One side of the fork that holds a crawler's swinging camera; it also houses the swing drive. Datum: swing axis at the cheek's inner face.
- Camera: its side is 1 mm away and its front reaches 44.5 mm forward. Hollow trunnion with a Ø14 ground land, in a 12 × 21 × 5 bearing, a 14 × 20 × 3 lip seal and a 14 × 1.5 O-ring. Round it the camera has a Ø28 recess, free to 3.5 mm from the cheek.
- Gears, module 0.6, 4 mm thick: 68 teeth on the axis; 84 on a Ø4 pin 45.6 back; 17 on a Ø16 motor, 70.3 back and 17.5 up.
- Travel ±135°, then a positive stop for a Ø4 pin on the 68-tooth gear at 16 mm radius, taking 62 N.
- Fork base: two Ø3 dowels at 62 back, ±32.5; M3 screws at 73 back, ±32, and 70 back, 20 down.
- A cover closes the outside. Its joint face is flat, but hollowed 3 mm deep over the gear room and 6.3 mm deep within Ø34 round the axis, where the trunnion ends 15.9 mm from the datum. The screws at 73 back hold it too, with four more M3 in the cheek, at 24 back and 16 ahead, ±32. 5 m of water. 300 a year.

Bearing, seals, idler pin and motor must agree within hundredths, so I mill them all in one 6061 plate.

The gears set its size. The 84-tooth idler is 51.6 mm across, so the gear room is 53 mm high, and the train's length makes it 99 mm long. The plate is 72 mm high and 11.5 mm thick, with an 8 mm floor under the gears. That leaves the room 3.5 mm deep, so the 4 mm gears run partly in the cover's hollow.

Eight millimetres do not hold a bearing and two seals in line. So a Ø27 boss reaches 3.2 mm inward, into the camera's recess. It holds the lip seal, with the O-ring behind it. Both seats are bored H7.

The stop is a curved track in the floor, 2.5 mm deep, which halts the pin about 4° past the working range. The motor sits against a 3 mm web and is screwed from the gear side.

The front tip is 9 mm thick and runs to 59 mm, which is 14.5 mm ahead of the camera's face, so a knock meets the cheek before the window while the camera looks ahead. Swung to 90°, the camera's face stands 8.5 mm beyond the cheek's edge and can be struck first, so turn it ahead before driving through a tight place.

The part in FreeCAD (millimetres):

```python
"""Left cheek. x runs back from the swing axis, y down, and z outward from the inner face."""

import math
import FreeCAD as App
import Part
from FreeCAD import Vector

UP, DOWN = Vector(0, 0, 1), Vector(0, 0, -1)
PITCH = {2: 0.4, 2.5: 0.45, 3: 0.5, 4: 0.7, 5: 0.8, 6: 1, 8: 1.25, 12: 1.5, 16: 1.5}
CLEARANCE = {2: 2.4, 2.5: 2.9, 3: 3.4, 4: 4.5, 5: 5.5, 6: 6.6, 8: 9}
GROOVE = {1: (1.5, 0.78), 1.5: (2, 1.15), 2: (2.6, 1.6)}  # O-ring cord: width and depth of its groove
HEAD_M = 0.6
PINION_Z = 17
WHEEL_Z = 68
IDLER_Z = 84
HEAD_MOTOR_PCD = 11
SWING_RANGE = [-135, 135]
CHEEK_T = 11.5
CHEEK_H = 36
CHEEK_REAR = 81
CHEEK_FRONT = -30
CHEEK_TIP = -59
CHEEK_SCREWS = [(u, s * 32) for u in (73, 24, -16) for s in (-1, 1)]
CHEEK_FLOOR, CHEEK_ROOM, CHEEK_ROOM_AT = 8, (99, 53, 6), 27
TRUNNION_LAND = 14
SEAL_BOSS, SWING_LIP, SWING_RING_SEAT = (27, 3.2), (20, 3), (16.5, 2.1)  # diameter and length of each, on the cheek's inner side
SWING_IDLER, SWING_MOTOR_Z = HEAD_M * (WHEEL_Z + IDLER_Z) / 2, 17.5
SWING_MOTOR = SWING_IDLER + math.sqrt((HEAD_M * (PINION_Z + IDLER_Z) / 2) ** 2 - SWING_MOTOR_Z ** 2)
FORK_SCREW = (70, -20)
FORK_DOWELS = [(62, -32.5), (62, 32.5)]
STOP_R, STOP_ANGLE = 16, SWING_RANGE[1] + 3


def turned(*corners):
    """A solid of revolution about z from (radius, z) corners."""
    points = [Vector(r, 0, z) for r, z in corners]
    face = Part.Face(Part.makePolygon(points + points[:1]))
    return face.revolve(Vector(0, 0, 0), Vector(0, 0, 1), 360)


def drilled(d, depth):
    """A blind hole from z = 0 down, ending in the drill's point."""
    return turned((0, 0), (d / 2, 0), (d / 2, -depth), (0, -depth - 0.18 * d))


def bored(d, depth):
    return Part.makeCylinder(d / 2, depth, Vector(0, 0, -depth))


def entered(d, depth, lead):
    """A bore whose mouth is opened by a lead-in at 45 degrees."""
    return turned((0, 0), (d / 2 + lead, 0), (d / 2, -lead), (d / 2, -depth), (0, -depth))


def tapped(d, depth):
    """A blind thread: full thread to the depth, and the core hole beyond it."""
    pitch = PITCH[d]
    core, bottom = round(d - pitch + 0.01, 1) / 2, depth + 2 * pitch
    return turned((0, 0), (d / 2, 0), (d / 2, -depth), (core, -depth), (core, -bottom), (0, -bottom - 0.36 * core))


def countersunk(d, depth):
    """Clearance hole with the seat of an ISO 10642 head."""
    hole, head = CLEARANCE[d] / 2, 1.12 * d
    return turned((0, 0), (head, 0), (hole, hole - head), (hole, -depth), (0, -depth))


def holes(part, tool, axis, points):
    """Sinks the tool into the part, at each point of a face that looks along the axis."""
    if axis == DOWN:
        tool = tool.rotated(Vector(0, 0, 0), Vector(1, 0, 0), 180)
    for p in points:
        part = part.cut(tool.translated(Vector(*p)))
    return part


def pad(z, sketch, amount):
    return sketch.translated(Vector(0, 0, z)).extrude(Vector(0, 0, amount))


def pocket(part, z, sketch, depth):
    """Cuts the sketch into the part from a level down."""
    return part.cut(pad(z, sketch, -depth))


def rounded(width, height, corner, at=(0, 0)):
    (x, y), u, v = at, width / 2, height / 2
    return outline((x - u, y - v, corner), (x + u, y - v, corner), (x + u, y + v, corner), (x - u, y + v, corner))


def outline(*corners):
    """A polygon; a corner with a third number is rounded to that radius."""
    points = [Vector(c[0], c[1], 0) for c in corners]
    bends = []
    for k, (c, p) in enumerate(zip(corners, points)):
        if len(c) == 3:
            radius = c[2]
            before = (points[k - 1] - p).normalize()
            after = (points[(k + 1) % len(points)] - p).normalize()
            half = before.getAngle(after) / 2
            reach = radius / math.tan(half)
            middle = p + (before + after).normalize() * (radius / math.sin(half) - radius)
            bends.append([p + before * reach, middle, p + after * reach])
        else:
            bends.append([p])
    edges = []
    for k, bend in enumerate(bends):
        edges.append(Part.LineSegment(bends[k - 1][-1], bend[0]).toShape())
        if len(bend) == 3:
            edges.append(Part.Arc(*bend).toShape())
    return Part.Face(Part.Wire(edges))


def cheek_pocket(by=0):
    """The outline of the gear room, grown by an amount."""
    width, height, corner = CHEEK_ROOM
    return rounded(width + 2 * by, height + 2 * by, corner + by, (CHEEK_ROOM_AT, 0))


def ring_seat(d):
    """The counterbore round a hole for an O-ring of 1 mm cord."""
    return bored(d, GROOVE[1][1])


TIP_T = 9


def stop_track():
    """The swing gear's pin runs in it; its ends keep a hand from winding up the camera's leads."""
    half = 4.6 / 2
    start, end = math.radians(180 - STOP_ANGLE), math.radians(180 + STOP_ANGLE)

    def on(radius, angle, ahead=0):
        return Vector(radius * math.cos(angle) - ahead * math.sin(angle), radius * math.sin(angle) + ahead * math.cos(angle), 0)

    inner, outer = STOP_R - half, STOP_R + half
    arcs = [
        Part.Arc(on(outer, start), on(outer, math.pi), on(outer, end)),
        Part.Arc(on(outer, end), on(STOP_R, end, half), on(inner, end)),
        Part.Arc(on(inner, end), on(inner, math.pi), on(inner, start)),
        Part.Arc(on(inner, start), on(STOP_R, start, -half), on(outer, start)),
    ]
    return Part.Face(Part.Wire([a.toShape() for a in arcs]))


up = -1

motor = (SWING_MOTOR, up * SWING_MOTOR_Z)
run_out = CHEEK_FRONT - 3
tip = pad(0, outline((run_out, -CHEEK_H), (run_out, CHEEK_H), (CHEEK_TIP, CHEEK_H, 6), (CHEEK_TIP, -CHEEK_H, 6)), TIP_T)
tip = tip.makeChamfer(1, [e for e in tip.Edges if e.CenterOfMass.z > TIP_T - 0.01 and e.CenterOfMass.x < run_out - 0.1])
neck = Part.makeBox(3, 2 * CHEEK_H, TIP_T, Vector(run_out, -CHEEK_H, 0))
body = pad(0, outline((CHEEK_REAR, -CHEEK_H, 5), (CHEEK_REAR, CHEEK_H, 5), (CHEEK_FRONT, CHEEK_H), (CHEEK_FRONT, -CHEEK_H)), CHEEK_T)
boss = bored(*SEAL_BOSS)  # it enters the camera's side and holds a lip seal with an O-ring behind it
part = body.fuse(neck).fuse(tip).fuse(boss).removeSplitter()
part = holes(part, turned((0, 0), (1.38, 0), (0, -1.38)), UP, [(run_out, s * (CHEEK_H + 0.4), TIP_T) for s in (-1, 1)])  # where the chamfer runs out
for s in (-1, 1):
    part = pocket(part, TIP_T, rounded(13, 28, 3.2, (CHEEK_FRONT - 12, s * 16.5)), 4)

# Gear room, bearing seat and fixings
part = pocket(part, CHEEK_T, cheek_pocket(), CHEEK_T - CHEEK_FLOOR)
width, depth = GROOVE[1]
seal_groove = pad(CHEEK_T, cheek_pocket(1.9 + width / 2), -depth).cut(pad(CHEEK_T, cheek_pocket(1.9 - width / 2), -depth))
part = part.cut(seal_groove)
part = holes(part, bored(21, 5), UP, [(0, 0, CHEEK_FLOOR)])
part = holes(part, bored(18, 5.3), UP, [(0, 0, CHEEK_FLOOR)])
part = holes(part, entered(*SWING_LIP, 0.4), DOWN, [(0, 0, -SEAL_BOSS[1])])
part = holes(part, entered(*SWING_RING_SEAT, 0.3), DOWN, [(0, 0, SWING_LIP[1] - SEAL_BOSS[1])])
part = holes(part, bored(TRUNNION_LAND + 0.4, CHEEK_FLOOR), UP, [(0, 0, CHEEK_FLOOR)])
part = holes(part, countersunk(3, CHEEK_FLOOR), UP, [(FORK_SCREW[0], up * FORK_SCREW[1], CHEEK_FLOOR)])
part = holes(part, bored(CLEARANCE[3], CHEEK_T), UP, [(u, v, CHEEK_T) for u, v in CHEEK_SCREWS[:2]])
part = holes(part, tapped(3, 7.8), UP, [(u, v, CHEEK_T) for u, v in CHEEK_SCREWS[2:]])
part = holes(part, drilled(3.02, 6), DOWN, [(u, v, 0) for u, v in FORK_DOWELS])
part = holes(part, ring_seat(6.6), DOWN, [(FORK_SCREW[0], up * FORK_SCREW[1], 0)])
part = holes(part, bored(16.2, CHEEK_FLOOR - 3), DOWN, [(*motor, 0)])
part = holes(part, ring_seat(18.8), DOWN, [(*motor, 0)])
part = holes(part, bored(5.1, 3), UP, [(*motor, CHEEK_FLOOR)])
part = holes(part, countersunk(2, 3), UP, [(motor[0], motor[1] + s * HEAD_MOTOR_PCD / 2, CHEEK_FLOOR) for s in (-1, 1)])
part = holes(part, drilled(3.98, 5.5), UP, [(SWING_IDLER, 0, CHEEK_FLOOR)])
part = pocket(part, CHEEK_FLOOR, stop_track(), 2.5)

result = part
Part.show(result)
```
